The console's cable winds on a spring reel, which needs a mount on the console's foot plate. Measure from the foot plate's top and from the plane in which the cable leaves.

The reel weighs 1.9 kg. Its axis is horizontal, 125 mm up. Its flat mounting face is 38 left of the cable's plane, with four M5 threads on a 90 mm square about the axis. The drum is 200 in diameter. The foot plate has two M5 threads 63 left of the cable's plane, 45 to front and rear of the axis.

The cable leaves 80 below the axis, to the rear. People trip over it: allow 100 N. The console is also set down hard, so take ten times the reel's weight. To the left, 100 mm are free. 120 a year, dry inside.

An angle of 3 mm aluminium, laser-cut and bent once, links a vertical face to a horizontal one with the least work.

The upright is 120 wide and 185 high, enough to frame the 90 mm square with 15 mm round the holes. Its foot is 37 long and points away from the drum, so the two foot screws can be reached from above.

A tripped cable pulls with 100 N, 38 mm off the upright, and twists it by 3.8 N m. In a strip of 120 × 3 that gives 3 × 3800 / (120 × 9), about 11 MPa. Along the upright the pull lies in the sheet's stiff direction.

Setting the console down hard puts some 190 N on the same lever, or 7 N m. That bends the upright at about 40 MPa, so no gusset is needed.

All six holes are 5.5.

The part in OpenSCAD (millimetres):

```openscad
// Reel bracket.

$fn = 96;

CLEAR = 5.5;  // ISO 273 clearance hole, M5
PLATE = 3;

REEL_Y = -160;
REEL_Z = 125;
REEL_PITCH = 90;
REEL_FROM = 20;
REEL_W = 36;
REEL_X = -REEL_FROM - REEL_W / 2;
REEL_BRACKET = 120;
REEL_FOOT = 37;

BEND = PLATE;  // inside radius
BOTH = [1, -1];
eps = 1;

// Points of a quarter turn or any other arc, ends included.
function arc(centre, r, from, to, steps = $fn / 4) =
    [for (i = [0 : steps])
        let (a = from + (to - from) * i / steps)
        centre + r * [cos(a), sin(a)]];

// Bent sheet in section: x across, y up.
module section() {
    top = REEL_Z + REEL_BRACKET / 2;
    centre = [REEL_X - PLATE - BEND, PLATE + BEND];
    polygon(concat(
        [[REEL_X - REEL_FOOT, 0]],
        arc(centre, BEND + PLATE, -90, 0),
        [[REEL_X, top], [REEL_X - PLATE, top]],
        arc(centre, BEND, 0, -90),
        [[REEL_X - REEL_FOOT, PLATE]]
    ));
}

// Clearance hole through the sheet, up from z = 0.
module hole() {
    translate([0, 0, -eps])
        cylinder(d = CLEAR, h = PLATE + 2 * eps);
}

module reel_screws() {
    for (sy = BOTH, sz = BOTH)
        translate([REEL_X - PLATE, REEL_Y + sy * REEL_PITCH / 2, REEL_Z + sz * REEL_PITCH / 2])
            rotate([0, 90, 0])
                hole();
}

module reel_foot_screws() {
    for (s = BOTH)
        translate([REEL_X - REEL_FOOT + 12, REEL_Y + s * REEL_PITCH / 2, 0])
            hole();
}

module bracket() {
    difference() {
        translate([0, REEL_Y + REEL_BRACKET / 2, 0])
            rotate([90, 0, 0])
                linear_extrude(height = REEL_BRACKET)
                    section();
        reel_screws();
        reel_foot_screws();
    }
}

bracket();
```
